Behind this cover on an AGV's right flank lie the batteries and a drive wheel, so it comes off for service. Datum: floor level at mid-vehicle, y lengthwise, z up.

It lies on a steel side wall at x 283, with M4 threads at y ±190 and ±438, z 100 and 340. The neighbouring end shells begin at y ±452 with their outside at x 285.5, and a sill below ends at z 76. The vehicle's top is at z 368, and the panel should finish level with it. The wall behind has openings up to 400 mm wide, reaching up to z 322, which the panel must close. It carries no load beyond a hand or knee leaning on it. Visible, indoors; 200 a year.

The side wall backs a little over half of the panel and frames its openings, so a flat sheet without folds or ribs will do. At 2 mm thick its face comes to x 285, within half a millimetre of the end shells, and the flank looks continuous.

It is 900 mm long, which leaves a 2 mm seam at each end, and runs from z 83 to 368. The 7 mm gap above the sill lets either be taken off alone. Eight holes of 4.5 mm give the M4 screws a quarter of a millimetre each way.

DC01 is cheap, cuts cleanly on the laser and takes powder paint well. Hands hold this sheet by its rim at every battery change, so both faces' edges are to be chamfered by 0.3 mm before painting. The corners have a 2 mm radius.

The model, in FreeCAD:

```python
"""Right panel. Its x is 0 at the middle of the sheet, which lies at x 284 on the vehicle; y and z are the vehicle's."""

import FreeCAD as App
import Part
from FreeCAD import Vector

CLEAR = {3: 3.4, 4: 4.5, 5: 5.5, 6: 6.6, 8: 9, 10: 11}  # ISO 273 clearance holes
TOP_Z = 368
SKIN = 2
SEAM_Y, SEAM_GAP = 451, 2
PANEL_BOTTOM = 83
PANEL_SCREW_Y = (-438, -190, 190, 438)
PANEL_SCREW_Z = (100, 340)


def circles(points, d):
    return [
        Part.makeCylinder(d / 2, SKIN + 2, Vector(-SKIN / 2 - 1, y, z), Vector(1, 0, 0))
        for y, z in points
    ]


def grid(xs, ys):
    return [(x, y) for x in xs for y in ys]


bottom = PANEL_BOTTOM
top = TOP_Z
screw_z = PANEL_SCREW_Z

width = 2 * SEAM_Y - SEAM_GAP
sheet = Part.makeBox(SKIN, width, top - bottom, Vector(-SKIN / 2, -width / 2, bottom))
corners = [e for e in sheet.Edges if e.BoundBox.XLength > SKIN / 2]
sheet = sheet.makeFillet(2, corners)
sheet = sheet.cut(circles(grid(PANEL_SCREW_Y, screw_z), CLEAR[4]))

result = sheet
Part.show(result)
```
